- Two upright plates, at x = −105 and 105 mm, divide the drive space of a circuit breaker and carry its shaft. Positions are (y, z) in mm from the pole axes and the breaker's underside; y runs backward.
- Neighbours: front wall at y = −74, with a 2 mm guard strip behind it up to z = 72, notched down to z = 64 over the plates; rear wall, y 74–77, slotted from below to z = 45.5; back panel at y = 183; floor at z = 2; deck at z = 91.
- Both: shaft bush, 20 across, at (55, 33); cable grommet for a 12 mm hole at (90, 71).
- Left: interlock block, M8 at (120, 62) and (142, 62); padlock lug, 4 mm rivets at (−50, 27) and (−36, 27); switch, M3 at (102.5, 27.7) and (124.7, 38).
- Right: switches, M3 at (118.7, 13.9) and (114.5, 38).
- Hand tripping loads the left bush with about 1,850 N downward.
- 2,400 a year.

Left and right carry different gear, but a flat plate has no hand. I put both sets of holes in one part, so a single drawing serves both places and the unused holes do no harm.

It is 3 mm mild steel, laser-cut and zinc plated with the frame. At the shaft's bush the hand trip presses 1,850 / (20 × 3) = 31 MPa on the edge of the hole, which mild steel bears easily.

The bush seats are reamed only after welding, in one pass through both plates. Seats finished earlier would be pulled out of line by the welds, and the shaft would bind. The laser therefore cuts them at 19.5 mm, as modelled, and the reamer takes 0.25 mm a side; cut at the finished 20 mm, they would leave it nothing to cut.

A slot 3.2 mm wide, open at the top, interlocks with the rear wall's slot from below. At the front, the lower edge is set back by 2.1 mm up to z = 64 mm, which leaves the guard strip its place behind the front wall. The switch holes are tapped M3 in the sheet, so no nuts are needed there.

The model, in FreeCAD:

```python
"""Partition."""

import FreeCAD as App
import Part
from FreeCAD import Vector

CLEAR = {3: 3.4, 4: 4.5, 5: 5.5, 6: 6.6, 8: 9, 10: 11, 12: 13}  # clearance holes
SHEET = 3
DECK_T = 4
FLOOR_T = 2
DECK_Z = 95
UNDER_DECK = DECK_Z - DECK_T
WALL_Y = 77
WALL_IN = WALL_Y - SHEET
POST_Y = 180
GUARD_T = 2
GUARD_TOP = 64
SLOT_PLAY = 0.1  # each side of a plate in its slot
LEAD_Z = 71
WALL_GROMMET = 12
SHAFT_Y = 55
SHAFT_Z = 33
BUSH_D = 20
BUSH_SEAT = BUSH_D - 0.5  # as laser-cut; reamed to BUSH_D after welding
SWITCH_H = 15.9
SWITCH_HOLES = [(2.8, 2.8), (25, 13.1)]
PLUNGER_AT = 4.8
PLUNGER_OUT = 3
PLUNGER_PRESS = 1.8
AUX_ANGLE = -15
TRACK_R = 50
TRACK_LIFT = 2.2
LOCK_Z = 50
BLOCK_Y = 110
BLOCK_SCREWS = [(120, 62), (142, 62)]
TUMBLER_W = 16
TUMBLER_T = 10
TUMBLER_Y = BLOCK_Y - 0.5 - TUMBLER_T / 2
PADLOCK_AT = 23
PADLOCK_RIVETS = (-50, -36)
RIVET_HOLE = 4.1
PADLOCK_Z = LOCK_Z - PADLOCK_AT
TRUNK_Y = 90


def patch(y0, z0, y1, z1, half):
    """A block between two corners (y, z), reaching half to each side of x = 0."""
    return Part.makeBox(2 * half, y1 - y0, z1 - z0, Vector(-half, y0, z0))


def circles(places, d):
    return [Part.makeCylinder(d / 2, 2 * SHEET, Vector(-SHEET, y, z), Vector(1, 0, 0)) for y, z in places]


def on_shaft(y, z, angle=0):
    place = App.Placement(Vector(0, SHAFT_Y, SHAFT_Z), App.Rotation(Vector(1, 0, 0), angle))
    point = place.multVec(Vector(0, y, z))
    return point.y, point.z


AUX_BASE = TRACK_R + TRACK_LIFT - PLUNGER_PRESS + PLUNGER_OUT + SWITCH_H
AUX_SCREWS = [on_shaft(AUX_BASE - v, u - PLUNGER_AT, AUX_ANGLE) for u, v in SWITCH_HOLES]
LOCK_BASE = LOCK_Z - TUMBLER_W / 2 + PLUNGER_PRESS - PLUNGER_OUT - SWITCH_H
LOCK_SWITCH_SCREWS = [(TUMBLER_Y - PLUNGER_AT + u, LOCK_BASE + v) for u, v in SWITCH_HOLES]


def rear_wall_slot():
    return patch(WALL_IN - SLOT_PLAY, UNDER_DECK / 2, WALL_Y + SLOT_PLAY, DECK_Z, SHEET)


plate = patch(-WALL_IN, FLOOR_T, POST_Y, UNDER_DECK, SHEET / 2)
plate = plate.cut(patch(-WALL_IN, 0, -WALL_IN + GUARD_T + SLOT_PLAY, GUARD_TOP, SHEET))
plate = plate.cut(rear_wall_slot())
for places, d in (([(SHAFT_Y, SHAFT_Z)], BUSH_SEAT), (BLOCK_SCREWS, CLEAR[8]), (AUX_SCREWS + LOCK_SWITCH_SCREWS, 3), ([(TRUNK_Y, LEAD_Z)], WALL_GROMMET),
                  ([(y, PADLOCK_Z) for y in PADLOCK_RIVETS], RIVET_HOLE)):
    plate = plate.cut(circles(places, d))

result = plate
Part.show(result)
```
